The tall cover over a meter cabinet's sealed service section, 311 mm wide in 1.5 mm sheet, has flanges down both sides but a plain top edge, which a hand could push inward under the cap's lip. Provide 3,000 backing pieces a year, one per cabinet, that stop this edge. Measured from the cover's outer face and the cabinet's lower edge, the cover's inner face lies 1.5 mm back and its top edge 988 mm up, the cap's flat underside is at 991.5 mm, and conduit hubs need the cap free from 74 mm back; the cover must still slide down and out.

What has to be held is the middle of the top edge, since the cover's own flanges stiffen its ends. An angle 127 mm long does that and leaves about 92 mm free on each side.

It is 1.5 mm galvanised steel, laser-cut and bent once, which needs no tool of its own at 3,000 a year. One leg reaches 20 mm back under the cap for spot welds, well short of the hubs.

The other leg hangs down 24 mm and so backs the top 20.5 mm of the cover. It stands 0.5 mm behind the cover's inner face: the edge meets it almost at once when pushed, yet the cover slides down past it without rubbing. It is powder coated together with the box.

The model, in CadQuery:

```python
"""Cover stop. Backs the top edge of the pull cover, so that it can't be pushed in

X = 0 is the middle of its length. Y runs to the back from the hanging leg's front, 2 mm behind the cover's outer face.
Z runs up from the cap's underside, 991.5 mm above the cabinet's lower edge.
"""

import cadquery as cq

SHEET = 1.5  # 16 gauge; inside bend radii are one thickness
CAP_LAP = 20
COVER_STOP_L, COVER_STOP_H = 127, 24

# Section of bent sheet, drawn in (y, z)
stop = (
    cq.Workplane("YZ")
    .workplane(offset=-COVER_STOP_L / 2)
    .moveTo(CAP_LAP, 0)
    .lineTo(2 * SHEET, 0)
    .tangentArcPoint((0, -2 * SHEET), relative=False)
    .lineTo(0, -COVER_STOP_H)
    .lineTo(SHEET, -COVER_STOP_H)
    .lineTo(SHEET, -2 * SHEET)
    .tangentArcPoint((2 * SHEET, -SHEET), relative=False)
    .lineTo(CAP_LAP, -SHEET)
    .close()
    .extrude(COVER_STOP_L)
)

result = stop
```
